- Bearing for a shaft that raises and lowers stop blades by levers.
- The shaft: bright bar, 19.05 diameter. It swings 90 degrees and back at 60 degrees a second, a few times an hour.
- The seat: a hole reamed to 25 mm in a welded plate, which is 12.7 thick in some places and 15.9 in others.
- An actuator is screwed flat against one face of some of these plates, so nothing may stand out there. The other face is free.
- Load: up to 1.3 kN radially, when one blade jams and the motor stalls.
- Dust, and little maintenance.
- 192 a year; one kind should fit every place.

The motion is slow and rare, so a plain bush is enough. Phosphor bronze runs on bright steel bar and stands dust and neglect. The bore is 15 mm long, 14 between its chamfers, so 1.3 kN gives 1300 / (19.05 x 14) = 4.9 MPa, which is low for bronze.

The seat is 25.07 mm for a press fit in the 25 hole. The bore is 19.2, which leaves 0.15 on the shaft. Some of that is lost when the bush is pressed in, and the rest allows for plates that are not quite in line.

A flange 31 x 3 on the free side stops the bush at the right depth. Behind it the body is 12.0 long, so it ends 0.7 inside the thinner plate and the actuator can lie flat. The same length serves in the thicker one.

Seat and bore are turned in one chucking, so they run true to each other. Small chamfers help bush and shaft in.

The part in CadQuery (millimetres):

```python
"""Shaft bush."""

import cadquery as cq

PLATE_T = 12.7
BUSH_D, BUSH_BORE, BUSH_FLANGE_D, BUSH_FLANGE_T = 25, 19.2, 31, 3

seat, long = BUSH_D + 0.07, PLATE_T - 0.7
bush = (
    cq.Workplane("XY")
    .workplane(offset=-BUSH_FLANGE_T)
    .circle(BUSH_FLANGE_D / 2)
    .extrude(BUSH_FLANGE_T)
    .faces(">Z")
    .workplane()
    .circle(seat / 2)
    .extrude(long)
    .faces(">Z")
    .workplane()
    .hole(BUSH_BORE)
    .faces("<Z or >Z")
    .edges()
    .chamfer(0.5)
)

result = bush
```
